- Holds an upright joint drive out from the side of a robot link; an arm stands on the drive. The same piece must serve left and right arms. 40 a year.
- Datum: drive axis and its output face, which looks up. x runs toward the link.
- Drive, hanging below: 80 mm housing with eight M3 threads on a 73 mm circle, front face 7.65 mm down, so that its screws clamp the bearing before it meets the shelf. Bearing of 65 mm outside diameter to clamp at 5.5 mm. O-ring needs a 60.4 mm bore. A 5 mm stop pin goes on the 73 mm circle, at the front.
- The arm turns directly above the output face.
- Link: upright plate beginning at x 67, its mounting face 9 mm beside the axis. It has a groove 25.6 mm high, centred 13.25 mm down, and M8 clearance holes at x 86 and 120.
- Arm and load weigh 155 N and tilt the drive by about 90 N m round x.
- Thin covers screw on all round.

The tilting moment runs through a narrow neck, so the shelf is one milled piece of 6061 with a thick tongue.

The tongue is 18 mm wide and 25.5 mm high, and fits the link's groove. Twisted by 90 N m it sees about 48 MPa. Two M8 threads, 34 mm apart, go right through it, so the screws can come from either side and one shape serves both arms. For the same reason there is a stop pin hole at front and rear.

Round the drive the seat is only 7 mm thick, since it lies between the turning arm and the housing. A collar of 43 mm radius, 2.5 mm thick, runs round the housing down to 21.5 mm and stiffens that seat. Toward the tongue the full height remains. The flanks run straight from the round end to the neck.

Four M3 threads in the edge are for the covers; either arm uses three of them. The top stays 0.5 mm below the output face, clear of the turning arm.

The part in build123d (millimetres):

```python
"""Girdle shelf. z runs down from the drive's output face. y points to the rear on the left arm and to the front on the right one; shelf_screws names its edges as on the left arm."""

import functools
import math
from dataclasses import dataclass
from build123d import *

SHOULDER_X = 228
J1_X = 50
GIRDLE_REACH = SHOULDER_X - J1_X
GIRDLE_BOLTS = (58, 92)
SHELF_T, SHELF_R, SHELF_NECK, SHELF_HALF, SHELF_STEP, TONGUE_HALF, TONGUE_END = 25.5, 43, 62, 24, 34, 9, 131  # from the drive's axis
SHELF_COLLAR, SHELF_SCREW_Z, SHELF_FLANK_SCREW = 21.5, 5, 20  # the collar round the drive stiffens its seat
PLATE_T, PLATE_GAP = 7, 0.5
BEARING_Z = 5.5
HOUSING_Z = PLATE_GAP + PLATE_T
STOP_PIN = 5
H7, K5 = 0.03, 0.01  # a seat over, and a journal over, the bought part's size


@dataclass(frozen=True)
class Frame:
    """The diameters of one size of drive."""
    size: int  # of the strain wave gear
    od: float
    seat: float  # circular spline and stator
    bearing: tuple  # crossed roller bearing: bore, outside
    flange: float
    pilot: float
    places: int  # on the output's screw circle: one is the dowel, one the cable groove
    spline: tuple  # circular spline: screw circle, screws, angle of the first
    pitch_d: float
    boss: tuple  # flexspline: boss, bore, screw circle, screws, their size
    air_gap: float
    rotor_bore: float
    brake: float

    out_pcd = property(lambda f: f.flange - 8)
    mount_pcd = property(lambda f: f.od - 7)
    cap_pcd = property(lambda f: (f.od + f.seat) / 2)
    cap_spigot = property(lambda f: f.seat - 3)
    brake_pcd = property(lambda f: f.brake - 6)
    lead_r = property(lambda f: f.seat / 2 - 5)


LARGE = Frame(20, 80, 70, (40, 65), 60, 42, 16, (62, 12, 7.5), 50.8, (32, 16, 24, 8, 5), 51, 40, 48)
PITCH = {2: 0.4, 2.5: 0.45, 3: 0.5, 4: 0.7, 5: 0.8, 6: 1, 8: 1.25, 10: 1.5}
CORE = {2: 1.6, 2.5: 2.05, 3: 2.5, 4: 3.3, 5: 4.2, 6: 5, 8: 6.8, 10: 8.5}
CLEAR = {2: 2.4, 2.5: 2.9, 3: 3.4, 4: 4.5, 5: 5.5, 6: 6.6, 8: 9, 10: 11}
COUNTERBORE = {2: 4.4, 2.5: 5, 3: 6, 4: 8, 5: 9.5, 6: 11, 8: 14}
COVER_THREAD = 7.5
DOWN = (Align.CENTER, Align.CENTER, Align.MAX)


def cos(a):
    return math.cos(math.radians(a))


def sin(a):
    return math.sin(math.radians(a))


def facing(at, way, x=None):
    """A place whose z points along way."""
    return Location(Plane(at, x_dir=x, z_dir=way))


def circle_of(pcd, angles, z, way=1):
    """Places on a screw circle, facing up or down."""
    return [facing((pcd / 2 * cos(a), pcd / 2 * sin(a), z), (0, 0, way)) for a in angles]


def spaced(count, start=0):
    return [start + k * 360 / count for k in range(count)]


def under(frame, places):
    return [frame * p for p in places]


def drill(places, d, depth):
    with Locations(*places):
        Cylinder(d / 2, depth, align=DOWN, mode=Mode.SUBTRACT)


def tap(places, size, depth, through=False):
    """A thread, and under a blind one the run-out of its core drill."""
    drill(places, size, depth)
    if not through:
        drill(places, CORE[size], depth + 2 * PITCH[size])


def counterbore(places, size, depth, sunk=None):
    drill(places, CLEAR[size], depth)
    drill(places, COUNTERBORE[size], sunk or size + 0.2)


def block(x, y, z, mode=Mode.ADD):
    with Locations((min(x), min(y), min(z))):
        Box(abs(x[1] - x[0]), abs(y[1] - y[0]), abs(z[1] - z[0]), align=Align.MIN, mode=mode)


def cut_corners(points):
    """A third number at a corner chamfers it."""
    out = []
    for before, (x, y, *size), after in zip([points[-1], *points], points, [*points[1:], points[0]]):
        here = Vector(x, y)
        out += [tuple(here + (Vector(*p[:2]) - here).normalized() * size[0])[:2] for p in (before, after)] if size else [(x, y)]
    return out


def outline(points, plane=Plane.XY):
    """A sketch through corners; a third number rounds the corner."""
    with BuildSketch(plane) as sketch:
        with BuildLine():
            Polyline(*[p[:2] for p in points], close=True)
        make_face()
        for x, y, *radius in points:
            if radius:
                fillet(sketch.vertices().sort_by_distance((x, y, 0))[0], radius[0])
    return sketch.sketch


def half_section(points):
    """The section of a turned piece, as (diameter, z) or (diameter, z, chamfer)."""
    return outline(cut_corners([(d / 2, *rest) for d, *rest in points]), Plane.XZ)


def mount_holes(f, z):
    return circle_of(f.mount_pcd, spaced(8, 22.5), z, -1)


def drive_seat(f, frame=Location(), pocket=0, pins=(0,)):
    """What carries a drive: the bore that its seal runs in, the recess that clamps its bearing, its screws, its stop pin, and room for its housing."""
    bore, seat, rear = f.flange + 0.4, f.bearing[1] + H7, HOUSING_Z
    way = half_section([(0, PLATE_GAP), (bore + 1, PLATE_GAP), (bore, PLATE_GAP + 0.5), (bore, BEARING_Z - 0.5), (bore + 1, BEARING_Z), (seat, BEARING_Z), (seat, rear - 0.5), (seat + 1, rear), (0, rear)])
    if pocket:
        drill([frame * Pos(0, 0, rear + pocket)], f.od + 1, pocket)
    revolve(way.moved(frame), Axis(frame), mode=Mode.SUBTRACT)
    counterbore(under(frame, mount_holes(f, PLATE_GAP)), 3, PLATE_T)
    drill(under(frame, circle_of(f.mount_pcd, pins, rear)), STOP_PIN - 2 * K5, PLATE_T)


SHELF_SLOPE = math.degrees(math.atan2(SHELF_HALF, SHELF_NECK) + math.acos(SHELF_R / math.hypot(SHELF_NECK, SHELF_HALF)))  # where the flanks leave the round end


def shelf_screws(side):
    """In the shelf's front (-1) or rear (1) edge: one in the round end, one in the flank."""
    return [Rot(0, 0, side * a) * facing((SHELF_R, -side * along, SHELF_SCREW_Z), (1, 0, 0)) for a, along in ((135, 0), (SHELF_SLOPE, SHELF_FLANK_SCREW))]


def shelf_plan(grow=0, z=0):
    """About the drive's axis, x toward the link."""
    with BuildSketch(Plane.XY.offset(z)) as plan:
        Circle(SHELF_R + grow)
        half = [((SHELF_R + grow) * cos(SHELF_SLOPE), (SHELF_R + grow) * sin(SHELF_SLOPE)), (SHELF_NECK + grow, SHELF_HALF + grow, 4)]
        add(outline(half + [(x, -y, *r) for x, y, *r in half[::-1]]))
    return plan.sketch


@functools.cache
def make_girdle_shelf():
    with BuildPart() as shelf:
        with BuildSketch(Plane.XY.offset(PLATE_GAP)) as plan:
            add(shelf_plan())
            Rectangle(TONGUE_END, 2 * TONGUE_HALF, align=(Align.MIN, Align.CENTER))
            fillet([v for v in plan.vertices() if abs(v.X - SHELF_NECK) + abs(abs(v.Y) - TONGUE_HALF) < 0.01], 4.5)
        extrude(amount=SHELF_T)
        block((-SHELF_R, SHELF_STEP), (-SHELF_R, SHELF_R), (SHELF_COLLAR, 2 * SHELF_T), Mode.SUBTRACT)
        drive_seat(LARGE, pocket=SHELF_T, pins=(-90, 90))  # on each arm the front hole takes the pin
        tap(shelf_screws(-1) + shelf_screws(1), 3, COVER_THREAD)
        tap([facing((GIRDLE_REACH - x, TONGUE_HALF, PLATE_GAP + SHELF_T / 2), (0, 1, 0)) for x in GIRDLE_BOLTS], 8, 2 * TONGUE_HALF, through=True)
    return shelf.part


result = make_girdle_shelf()
```
